Two aluminium members stick out 1.5 m from a robot's saddle and carry a rail each. Their free ends need joining, so that the rails stay parallel when the robot starts and stops sideways. The arms that ride on the rails reach about a metre above them. Running into an end stop can pass about 1.5 kN from one member to the other. The ends are flush. From the middle between them and their underside, each has M6 threads at 190 and 225 to the side, 7 and 118 up. The members' inner sides stand 125 to each side of that middle. The joining part may not stand outside the members' outline, 238 to each side and 125 high, because a plastic cover slips over it. That cover has two posts, 130 to each side and 62.5 up, which are held by M6 screws from behind. One per robot, 120 robots a year.

Pushing one member sideways takes the other along if the joint holds their distance, and the rails stay parallel. It is the saddle, lying flat, that keeps the frame from turning into a parallelogram; a 12 mm plate across the ends bends about a hundred times more easily that way than on edge. But the tall arms also press one member down and lift the other, so the joint has to keep the ends level and from rolling as well. A plain plate across both ends does it: 6061-T6, 12 mm thick, 464 wide and 124 high. Four M6 screws at each end, spread 35 by 111 mm, clamp it flat on the member and resist turning. A rod or a narrow bar would hold the distance only.

The plate stays 0.5 mm inside the members' top and bottom and at least 6 mm inside their sides, so the cover slides over without catching. Its corners have a 4 mm radius. Two more 6.6 mm holes are for the cover's screws, which go in from the frame's side and leave no heads on the outside. These holes are 110 mm to each side, where a 10 mm screw head clears the member by 10 mm. In line with the posts at 130 mm the screws couldn't go in, because the members' ends cover everything beyond 125 mm. The cover's designer is therefore asked to move both posts in by 20 mm, to 110 mm. Until that is agreed no plate should be made, because the cover with its posts at 130 mm doesn't fit these holes. All of it is a flat outline with round holes, so it is cut by laser and the small holes are drilled in a jig.

The part in CadQuery (millimetres):

```python
"""Front tie. x = 0 is the middle between the members and z = 0 their underside; their ends lie at y = -1515."""

import cadquery as cq

CLEARANCE = {3: 3.4, 4: 4.5, 5: 5.5, 6: 6.6, 8: 9, 10: 11, 14: 15.5}  # ISO 273
MEMBER_Y = (-1515, 160)
MEMBER_H = 125
TIE_T = 12
TIE_HALF = 232
TIE_SCREW_X = (190, 225)
TIE_SCREW_IN = 7
NOSE_POST_X = 110  # beyond 120 the screws' heads would meet the members

TIE_SPOTS = [(s * x, z) for s in (-1, 1) for x in TIE_SCREW_X for z in (TIE_SCREW_IN, MEMBER_H - TIE_SCREW_IN)]
NOSE_SPOTS = [(s * NOSE_POST_X, MEMBER_H / 2) for s in (-1, 1)]

result = (
    cq.Workplane("XZ", origin=(0, MEMBER_Y[0], 0))
    .moveTo(0, MEMBER_H / 2)
    .rect(2 * TIE_HALF, MEMBER_H - 1)
    .extrude(TIE_T)
    .edges("|Y")
    .fillet(4)
    .pushPoints(TIE_SPOTS + NOSE_SPOTS)
    .circle(CLEARANCE[6] / 2)
    .cutBlind(TIE_T)
)
```
